This air actuator lies on the back of the little finger or thumb in a rehabilitation glove: pressure lengthens it and curls the digit, vacuum shortens it. All places are from 0.3 mm before the first hood. A nipple enters from the wrist with a 9.6 mm head and 8.2 mm spigot, and stops the actuator's end at 5.8 mm. Saddles of 8.8 mm bore hold it from 5.9 to 11.7, 37.9 to 43.7 and 72.4 to 74.0 mm; a wall stops its end at 78.0. Hoods of 10.9 mm bore cover 0.3 to 17.3, 32.3 to 49.3 and 72.4 to 79.6 mm. Cloth lies 8.7 mm below its axis and the little finger's joints 15.2, at 21, 53 and 68 mm; they bend 70, 85 and 45°. It must push at least 10 N at 1 bar, hold -0.6 to 1.3 bar and last 100,000 cycles. 40,000 a year.

The joints at 53 and 68 mm lie between the same two holders, so one group of folds must serve both. It has to grow by 15.2 mm x 2.27 rad = 34 mm; the group over the knuckle needs 19 mm. I give them 14 and 8 folds. With 11 the longer group is estimated to stop at 80% of its bend, 7 mm and 26° short; at the same 2.5 mm a fold, 14 grow by 35 mm. Rounded to 0.42 mm in mid-wall like the other group's, they would take 14 x 4 x 0.42 = 23.5 mm, so they are rounded to 0.33 mm and fit in its 19.4 mm.

Crests of 16 mm clear the cloth by 0.7. With 8.6 mm roots the effective area is 114 mm², which pushes 11.4 N at 1 bar.

The tube is blown in one piece with a closed tip, so the neck is its only opening and only seal. Its 7.2 mm bore is spread by a third over the head and stays stretched 14% on the spigot. Plain 10.6 mm lands fill the hoods, and waists key it in the saddles.

The material is a blow-moulding grade of polyurethane elastomer, about 55 Shore D. At full bend the tighter roundings open by up to 40%, which strains the wall's faces by about 0.135 / 0.33 x 0.4 = 16%. LDPE blows readily to a 0.27 mm wall but yields at such strains and would hardly last 100,000 cycles. Once spread by a third, its neck would also keep part of that stretch and might leak on the spigot. The elastomer is about as stiff, stretches by over 300% before it breaks, and springs back. The 100,000 cycles have still to be run on it.

The folds can't be blown shut: each would be a slot 0.9 to 1.1 mm wide and 3.7 mm deep, and its crest would thin out far below 0.27 mm. So the mould holds them pulled out to about 4 mm a fold; the tube is then pressed shut and set warm. The model below shows it after that.

The part in FreeCAD (millimetres):

```python
"""Short bellows. For the thumb and the little finger, where its second group spans both end joints."""

import math
import FreeCAD as App
import Part
from FreeCAD import Vector

# Polyurethane elastomer, 55 Shore D, blown with its folds pulled out to about 4 each; drawn as it is then pressed shut and set warm
CREST_D, LAND_D, WAIST_D = 16, 10.6, 8.6
FOLD_ROOT_D, FOLD_R, BELLOWS_WALL, NECK_BORE = 8.6, 0.42, 0.27, 7.2  # the folds' rounding is in mid-wall
CHORDS = 4
# Each group: its folds, the room between its lands, and the folds' rounding
BELLOWS = {
    "Long": ((8, 14.4, FOLD_R), (8, 14.4, FOLD_R), (10, 18.2, FOLD_R)),
    "Short": ((8, 14.4, FOLD_R), (14, 19.4, 0.33)),
}
LAND_L, WAIST_L, SHOULDER_R, WAIST_R = 17.6, 6, 0.75, 0.2
TIP_NECK_L, TIP_WAIST_L, BULB_L, BULB_R = 3.3, 1.8, 3.8, 1.2


def bellows_bends(kind):
    """The bends of the wall from neck to tip, as (centre, outside radius); a hollow one has a negative radius. z = 0 is the brief's datum; the neck's open end lies at z = 5.8."""
    def bend(d, z, radius):
        return Vector(d / 2 - radius, 0, z), radius

    def shoulder(z, way, waist=WAIST_D):
        return [bend(waist, z - way * WAIST_R, -WAIST_R), bend(LAND_D, z + way * SHOULDER_R, SHOULDER_R)][::way]

    neck = NECK_BORE + 2 * BELLOWS_WALL
    z, near, far = 0, (LAND_L - WAIST_L) / 2, (LAND_L + WAIST_L) / 2
    bends = [bend(neck, near, 0), *shoulder(far, 1, neck)]
    for count, length, fold_r in BELLOWS[kind]:
        crest, root = fold_r + BELLOWS_WALL / 2, BELLOWS_WALL / 2 - fold_r
        if z:
            bends += shoulder(z + near, -1) + shoulder(z + far, 1)
        z, step = z + LAND_L, length / count / 2
        folds = [bend(CREST_D, z + k * step, crest) if k % 2 else bend(FOLD_ROOT_D, z + k * step, root) for k in range(1, 2 * count)]
        bends += [bend(LAND_D, z, root), *folds, bend(LAND_D, z + length, root)]
        z += length
    bulb = z + TIP_NECK_L + TIP_WAIST_L
    bends += shoulder(z + TIP_NECK_L, -1) + shoulder(bulb, 1) + [bend(LAND_D, bulb + BULB_L - BULB_R, BULB_R)]
    return bends + [(Vector(0, 0, bulb + BULB_L - BULB_R), BULB_R)]


def bellows_skin(kind, inside):
    """One face of the wall: an arc at each bend, and the tangents between them. On the inside, and where the outside is hollow, chords stand in for the arc."""
    def at(centre, radius, angle):
        return centre + Vector(math.cos(angle), 0, math.sin(angle)) * radius

    circles = [(centre, radius - BELLOWS_WALL * inside) for centre, radius in bellows_bends(kind)]
    edges, last = [], None
    for (a, ra), (b, rb) in zip(circles, circles[1:]):
        # the angle of the tangent's normal, from +x towards +z
        normal = math.atan2(b.z - a.z, b.x - a.x) - math.acos((ra - rb) / (b - a).Length)
        if edges:
            if inside or ra < 0:
                points = [at(a, ra, last + (normal - last) * k / CHORDS) for k in range(CHORDS + 1)]
                edges += [Part.LineSegment(p, q).toShape() for p, q in zip(points, points[1:])]
            else:
                edges.append(Part.Arc(at(a, ra, last), at(a, ra, (last + normal) / 2), at(a, ra, normal)).toShape())
        edges.append(Part.LineSegment(at(a, ra, normal), at(b, rb, normal)).toShape())
        last = normal
    return edges


kind = "Short"

outside, inside = bellows_skin(kind, False), bellows_skin(kind, True)
neck_end = Part.LineSegment(inside[0].Vertexes[0].Point, outside[0].Vertexes[0].Point).toShape()
tip_end = Part.LineSegment(outside[-1].Vertexes[-1].Point, inside[-1].Vertexes[-1].Point).toShape()
profile = Part.Face(Part.Wire([*outside, tip_end, *reversed(inside), neck_end]))

result = profile.revolve(Vector(0, 0, 0), Vector(0, 0, 1), 360)
Part.show(result)
```
